- Steers a sliding drive sled in a rack unit, stops it at home and props the cover. One stands at each side of two bays.
- Datum: x from the bay's middle, y back from the front plane, z from mid-height.
- Floor and cover: z -21.07 and +21.07, with countersunk 3.4 mm holes at x 83, y 31.5 and 188 (in the cover only on the side of each bay that faces the unit's middle).
- Sled: sides at x 74.2; from y 20 forward they flare out by 2.2 mm. Its tab's back is at y 1.21, x up to 89. An M3 thumbscrew at x 84, z -5.3 reaches 3 mm behind the tab and is undone often.
- A front panel with its back at y 1.21 needs an M3 thread at x 84, z +13.2.
- Push at home: 60 N.
- Room: x up to 92, y up to 218.
- All heights are the same on both sides of a bay.
- 6,000 a year.

Left and right guides need the same heights, which would normally mean two mirrored parts. I put the front holes at both +z and -z, so one part, turned over, serves both sides.

It is a channel of 1.21 mm galvanised steel, turret punched and folded. It fills the 42.13 mm between floor and cover, and so props the cover. The web stands at x 74.6, 0.4 mm from the sled. At the front it flares out by 2.2 mm to follow the sled's sides, then turns into a flange at y 1.21. The tab stops on this flange.

The thumbscrew is used often, so its place is a 4.2 mm hole for a pressed-in steel nut. Screws that are rarely undone go into tapped collars, with 2.1 mm of thread, about four turns.

Three windows of 48 x 20 mm in the web save 27 g a guide.

CAD program (CadQuery, mm):

```python
"""Bay guide. The right guide of a bay, with a flared mouth, about the middle of the height; turned over, it is the left one"""

import math

import cadquery as cq

THIN = 0.76
SHEET = 1.21
SEAM = 0.3
RELIEF = 3
COLLARS = {3: 0.9, 4: 1}  # height for each thread
THREAD = 3
CLINCH_HOLE = 4.2
HEIGHT = 43.65
MID = HEIGHT / 2
NOSE = 22
FIX_X = 84
FIX_Z = 35
THUMB_Z = 16.5
DRIVE_W = 146
RAIL_IN = DRIVE_W / 2
RAIL_OUT = RAIL_IN + SHEET
NECK_Y = 20
NECK_FLARE = 2.2
GUIDE_IN = RAIL_OUT + 0.4
GUIDE_EDGE = 90.3
GUIDE_END = 216
GUIDE_SCREW_X, GUIDE_SCREWS_Y, GUIDE_WINDOW, GUIDE_WINDOWS_Y = 83, (31.5, 188), (48, 20), (66, 122, 178)
SIDES = (-1, 1)

half, edge = MID - THIN, GUIDE_EDGE


def bar(x, z, radius):
    """A bar along the guide, from x to the edge and z to each side, rounded along its back."""
    start = NOSE + SEAM
    return (
        cq.Workplane("XY", origin=(x, start, 0))
        .box(edge - x, GUIDE_END - start, 2 * z, centered=(False, False, True))
        .edges("|Y and <X")
        .fillet(radius)
    )


# Channel
channel = bar(GUIDE_IN, half, 2 * SHEET).cut(bar(GUIDE_IN + SHEET, half - SHEET, SHEET))

# Flared mouth, bent at two corners
lean = math.atan2(NECK_FLARE, NECK_Y - SHEET)
outer = [(GUIDE_IN, NECK_Y), (GUIDE_IN + NECK_FLARE, SHEET)]
inner = [
    (GUIDE_IN + SHEET, NECK_Y + SHEET * math.tan(lean / 2)),
    (GUIDE_IN + NECK_FLARE + SHEET * math.tan(math.pi / 4 - lean / 2), 2 * SHEET),
]
mouth = (
    cq.Workplane("XY")
    .polyline(
        [(GUIDE_IN, 2 * NOSE), *outer, (edge, SHEET), (edge, 2 * SHEET), *reversed(inner), (GUIDE_IN + SHEET, 2 * NOSE)]
    )
    .close()
    .extrude(half - RELIEF, both=True)
)
for corners, radius in ((outer, 2 * SHEET), (inner, SHEET)):
    for x, y in corners:
        mouth = mouth.edges(cq.selectors.NearestToPointSelector((x, y, 0))).fillet(radius)

guide = channel.union(mouth)

# Extruded and tapped holes, and clinch holes, in the lip of the mouth
lip = cq.Workplane("XZ", origin=(FIX_X, 2 * SHEET, 0))
fixings = [(0, s * (FIX_Z - MID)) for s in SIDES]
thumbs = [(0, s * (MID - THUMB_Z)) for s in SIDES]
guide = (
    guide.union(lip.pushPoints(fixings).circle((THREAD + SHEET) / 2).extrude(-COLLARS[THREAD]))
    .cut(lip.pushPoints(fixings).circle(THREAD / 2).extrude(SHEET + COLLARS[THREAD], both=True))
    .cut(lip.pushPoints(thumbs).circle(CLINCH_HOLE / 2).extrude(SHEET))
)

# Extruded and tapped holes in the sides
screws = [(GUIDE_SCREW_X, y) for y in GUIDE_SCREWS_Y]
for s in SIDES:
    guide = guide.union(
        cq.Workplane("XY", origin=(0, 0, s * (half - SHEET)))
        .pushPoints(screws)
        .circle((THREAD + SHEET) / 2)
        .extrude(-s * COLLARS[THREAD])
    )
guide = guide.cut(cq.Workplane("XY").pushPoints(screws).circle(THREAD / 2).extrude(MID, both=True))

# Windows
guide = guide.cut(
    cq.Workplane("YZ", origin=(GUIDE_IN, 0, 0))
    .pushPoints([(y, 0) for y in GUIDE_WINDOWS_Y])
    .rect(*GUIDE_WINDOW)
    .extrude(SHEET)
)

result = guide
```
